Please design the plate that closes the purged room under the robot's base and carries its cable connector, a pressure switch and an exhaust valve.

Take the centre as datum and angles from the x axis. The base has a 296 mm opening in a flat face 352 across, with eight M6 threads on a 324 circle, the first at 22.5°. A sponge gasket with 2 mm steel spacers lies between. The connector enters from below: body 89 across, flange 110 square, four M6 × 16 on a 126 circle at 45° and every 90°, flange 7 thick under their heads. Its own O-ring seals on the plate at radius 47 to 51. Switch and valve screw in from below: G1/4, 12 long, body 28 across; G1/2, 14 long, body 44 across. Both need open ports to the room above.

Overpressure is 5 kPa at most. Solvent vapour outside. 120 a year.

The longest thread sets the thickness. The G1/2 valve has 14 mm of thread, so I take 15 mm plate, and both ports are tapped right through to the purged room. The same thickness lets the connector's four M6 threads stay blind at 10.5 deep, so they can't leak.

The pressure is slight: 0.005 × π × 148² = 344 N over the opening. Aluminium 6061-T6 is ample and light to hold overhead. The outline and the 90 mm hole for the connector are laser-cut from flat plate, and the eight 6.6 mm screw holes are drilled and the threads tapped afterwards.

The two ports lie at radius 105, opposite each other at 100° and 280°. The valve's body then spans radius 83 to 127. That clears the corners of the connector's flange, which reach 78 at most, and stays inside the 148 opening. The rim goes out to 176 and covers the gasket.

The part in CadQuery (millimetres):

```python
"""Connector plate."""

import math
import cadquery as cq

PITCH = {3: 0.5, 4: 0.7, 5: 0.8, 6: 1, 8: 1.25, 10: 1.5, 12: 1.75, 16: 2}
CLEAR = {3: 3.4, 4: 4.5, 5: 5.5, 6: 6.6, 8: 9, 10: 11, 12: 13.5, 16: 17.5, 20: 22}
G_QUARTER, G_HALF = (13.16, 1.337), (20.96, 1.814)  # G1/4 and G1/2 ports: major diameter and pitch
HATCH_R, HATCH_RIM = 148, 176  # radii of the base's round opening, and of the flat face round it and this plate's rim
CONNECTOR_PLATE_T = 15
CONNECTOR_R = 45
PURGE_PORTS = (105, (100, 280))


def polar(r, angle):
    return (r * math.cos(math.radians(angle)), r * math.sin(math.radians(angle)))


def tapped_hole(d, depth):
    """A blind tapped hole going up from the origin; it ends in the point of a 140 degree drill."""
    core = round(d - PITCH[d] + 0.02, 1)
    drilled_depth = depth + 2 * PITCH[d]
    return (
        cq.Workplane("XZ")
        .polyline([
            (0, 0),
            (d / 2, 0),
            (d / 2, depth),
            (core / 2, depth),
            (core / 2, drilled_depth),
            (0, drilled_depth + core / 2 * math.tan(math.radians(20))),
        ])
        .close()
        .revolve(360, (0, 0, 0), (0, 1, 0))
    )


def make_connector_plate():
    plate = (
        cq.Workplane("XY")
        .circle(HATCH_RIM)
        .circle(CONNECTOR_R)
        .extrude(CONNECTOR_PLATE_T)
        .faces(">Z")
        .workplane(origin=(0, 0, 0))
        .polarArray((HATCH_R + HATCH_RIM) / 2, 22.5, 360, 8)
        .hole(CLEAR[6])
    )

    # switch and valve hang under the plate, with their ports open to the purged room
    for angle, (d, _) in zip(PURGE_PORTS[1], (G_QUARTER, G_HALF)):
        plate = (
            plate.faces(">Z")
            .workplane(origin=(0, 0, 0))
            .pushPoints([polar(PURGE_PORTS[0], angle)])
            .hole(d)
        )

    thread = tapped_hole(6, 10.5).val()
    connector_threads = (
        cq.Workplane("XY")
        .polarArray(63, 45, 360, 4)
        .eachpoint(lambda loc: thread.moved(loc))
    )
    return plate.cut(connector_threads)


result = make_connector_plate()
```
